- The dark "eye" round a show drone's camera. It holds the window and hides and seals the screws beneath.
- Datum: the floor of a round recess in the camera's bezel, z outward.
- The recess is 50.4 mm across and 5.5 mm deep, with a 24 mm hole in its floor.
- Four M3 screw heads lie sunk below that floor, in 6.2 mm holes at radius 18.5. Water must not reach them.
- The camera's lens barrel is 14 mm across and ends at z = 2.5.
- In front of it sit a glass window, 16.5 × 3 mm, and a steel trim ring round it, 19 mm outside and 3.4 mm long.
- Sun, spray, salt and chlorinated water. It must look glossy black close up.
- 50 a year.

This is a cover, a seal and the most looked-at spot on the drone. Black acrylic turns cleanly and polishes to a deep gloss, with no paint to chip.

The disc is 50 mm across, so 0.2 mm of sealant fits all round. Its flat back spans the recess floor from the 24 mm hole outward and closes all four screw holes when it is bonded in. It is 6.1 mm thick and stands 0.6 mm proud of the bezel, with chamfered edges.

A 15 mm bore clears the lens barrel by 0.5 mm a side. At z = 3.5 it opens to 19.1 mm for the trim ring. The step left there carries window and ring, and holds the glass 1 mm in front of the lens.

CAD program (FreeCAD, mm):

```python
"""Lens surround. The floor of the recess lies at z = 145 here."""

import FreeCAD as App
import Part
from FreeCAD import Vector

BEZEL_TOP = 150.5
EYE_R = 25
LENS_D = 19
EYE_SEAT = 145
LENS_SEAT = 148.5


def profile(*points):
    """A half section in XZ through (r, z) points."""
    corners = [Vector(r, 0, z) for r, z in points]
    return Part.Face(Part.makePolygon(corners + corners[:1]))


EYE_OUTLINE = [(7.5, EYE_SEAT), (EYE_R - 0.4, EYE_SEAT), (EYE_R, EYE_SEAT + 0.4), (EYE_R, BEZEL_TOP), (EYE_R - 0.6, BEZEL_TOP + 0.6),
               (LENS_D / 2 + 0.05, BEZEL_TOP + 0.6), (LENS_D / 2 + 0.05, LENS_SEAT), (7.5, LENS_SEAT)]

result = profile(*EYE_OUTLINE).revolve(Vector(0, 0, 0), Vector(0, 0, 1), 360)
Part.show(result)
```
